A tyre-type test valve on top of an outdoor oil relay needs a cap that keeps out dirt and water and comes off by hand. The valve's 8V1 male thread, 7.7 mm across with 0.794 mm pitch, stands 9.5 mm above a 14 mm hexagon, and its lowest 2 mm has no full thread; the cap must carry a rubber washer, 7 mm outside, 3 mm bore and 2.5 mm thick, that seals on the valve's 5.2 mm mouth and is not lost when the cap is off. A gas cock begins 14.6 mm from the valve's axis, a leaking valve core could put 2.5 bar under the cap during the relay's test, and yearly demand is 2,000.

The cap should close on rubber and never on metal. Its hollow is 11 mm deep, so the washer's face lies 8.5 mm from the open end, while the valve stands 9.5 mm above its hexagon. With the rubber squeezed 0.4 mm, 0.6 mm is still free above the hexagon.

The hollow ends in a 6.9 mm bore. The 7 mm washer is pressed into it and stays there when the cap is off.

The first 2 mm is opened to 8 mm, to pass over the part of the valve that has no full thread. If the core leaked on test, the push would be only 0.25 × π × 2.6² = 5.3 N.

It is turned from C360 brass and nickel plated. At 12 mm across it leaves 8.6 mm to the cock for fingertips, and a knurl 6 mm long gives them grip. The thinnest wall, under the knurl, is 1.95 mm.

CAD program (FreeCAD, mm):

```python
"""Air cap."""

import FreeCAD as App
import Part
from FreeCAD import Vector

V8 = (7.7, 0.794)
AIR_CAP = (12, 13, V8, 9.7)
AIR_CAP_MOUTH = (8, 2)
CAP_END, CAP_EDGE = 2, 0.8
KNURL, KNURL_TEETH, KNURL_DEEP = 8, 40, 0.2


def drill(d, depth):
    """A flat-ended hole up from the open end."""
    return Part.makeCylinder(d / 2, depth)


def tap_drill(thread):
    return round(thread[0] - thread[1], 1)


def cap(d, length, thread, tapped, mouth=None):
    """A blind screw cap, knurled at its closed end."""
    part = Part.makeCylinder(d / 2, length)
    rim = [e for e in part.Edges if e.CenterOfMass.z > length - 0.01]
    part = part.makeChamfer(CAP_EDGE, rim)

    r, z = d / 2, length - KNURL
    square = Part.makePolygon([
        Vector(r + KNURL_DEEP, 0, z),
        Vector(r, KNURL_DEEP, z),
        Vector(r - KNURL_DEEP, 0, z),
        Vector(r, -KNURL_DEEP, z),
        Vector(r + KNURL_DEEP, 0, z),
    ])
    groove = Part.Face(square).extrude(Vector(0, 0, KNURL - CAP_END))
    part = part.cut([
        groove.rotated(Vector(0, 0, 0), Vector(0, 0, 1), i * 360 / KNURL_TEETH)
        for i in range(KNURL_TEETH)
    ])

    part = part.cut(drill(thread[0], tapped))
    part = part.cut(drill(tap_drill(thread), length - CAP_END))
    if mouth:
        part = part.cut(drill(*mouth))
    return part


result = cap(*AIR_CAP, AIR_CAP_MOUTH)
Part.show(result)
```
